We need a bearing housing that keeps track tension off a robot's reducer. Two a robot, 240 a year.

Measure outward from the hull's outer face, along the drive axis. The hull side is 6 thick with an 85.3 hole. Behind it the reducer has an 85.1 bore for centring, free to 14 inside the face, and six M8 threads on a 110 circle. Weld beads start 73 from the axis.

A 35 mm shaft passes through in two 6207 bearings (35 x 72 x 17). Outside them it has a 42 mm collar for a 42 x 62 x 8 lip seal. The sprocket's hub begins at 80. The sprocket pulls sideways with up to 3 kN at 97.

Shaft and bearings go in on the bench, and the set is bolted on from outside. The joint sits in mud and spray, and the hull behind it must stay dry.

With the load at 97 mm, outside both bearings, their spacing matters most. I centre them at 6.5 and 53.5 mm. The outer one then takes 3 × (97 − 6.5) / 47 = 5.8 kN, against a static rating of about 15 kN.

The housing is turned from S355 and powder coated outside its seats. One 71.98 mm bore holds both bearings, so they line up. A shoulder stops the outer one, and a circlip groove retains the inner one. The lip seal has its own 62 mm seat at the mouth, and the housing ends at 76 mm, 4 mm short of the hub.

An 85 mm spigot reaches through the hull side into the reducer and centres both. The flange is 136 mm across, 5 mm inside the weld beads. Its face groove for an O-ring lies outside the six screw holes, so the screws need sealing washers.

The part in OpenSCAD (millimetres):

```openscad
// Drive housing.

$fn = 360;
eps = 0.01;

CLEAR_M8 = 9;
TIGHT = 0.02;
DRIVE_BEARING = [35, 72, 17];
DRIVE_PCD = 110;
DRIVE_SPIGOT = 85;
DRIVE_FLANGE = 12;
DRIVE_SEATS = [-2, 45];
DRIVE_FLANGE_D = 136;
DRIVE_GROOVE = [122, 128.4, 1.9];  // the O-ring lies outside the screws

SEAT_END = DRIVE_SEATS[1] + DRIVE_BEARING[2];
DRIVE_SEAT = DRIVE_BEARING[1] - TIGHT;
DRIVE_HOUSING = [
    [DRIVE_SEAT, -10, 0.5],
    [DRIVE_SPIGOT, -10, 1],
    [DRIVE_SPIGOT, 0],
    [DRIVE_FLANGE_D, 0, 0.5],
    [DRIVE_FLANGE_D, DRIVE_FLANGE, 1],
    [90, DRIVE_FLANGE],
    [86, SEAT_END + 14, 2],
    [62, SEAT_END + 14, 0.5],
    [62, SEAT_END + 6],
    [56, SEAT_END + 6],
    [56, SEAT_END],
    [DRIVE_SEAT, SEAT_END],
    [DRIVE_SEAT, DRIVE_SEATS[0]],
    [75, DRIVE_SEATS[0]],
    [75, DRIVE_SEATS[0] - 2.65],
    [DRIVE_SEAT, DRIVE_SEATS[0] - 2.65]
];

// The point at a given length from a towards b.
function towards(a, b, length) = a + (b - a) * length / norm(b - a);

// A turned profile of [diameter, z] or [diameter, z, chamfer] as plain [radius, z] points.
function chamfered(profile) =
    let (n = len(profile), points = [for (p = profile) [p[0] / 2, p[1]]])
    [
        for (k = [0 : n - 1])
            for (point = len(profile[k]) > 2
                    ? [for (end = [points[(k + n - 1) % n], points[(k + 1) % n]])
                          towards(points[k], end, profile[k][2])]
                    : [points[k]])
                point
    ];

module revolved(profile) {
    rotate_extrude() polygon(chamfered(profile));
}

// An O-ring groove in the underside of the flange, at z = 0.
module face_groove(sizes) {
    rotate_extrude()
        translate([sizes[0] / 2, -eps])
            square([(sizes[1] - sizes[0]) / 2, sizes[2] + eps]);
}

difference() {
    revolved(DRIVE_HOUSING);
    for (k = [0 : 5])
        rotate([0, 0, k * 60])
            translate([DRIVE_PCD / 2, 0, -1])
                cylinder(d = CLEAR_M8, h = DRIVE_FLANGE + 2);
    face_groove(DRIVE_GROOVE);
}
```
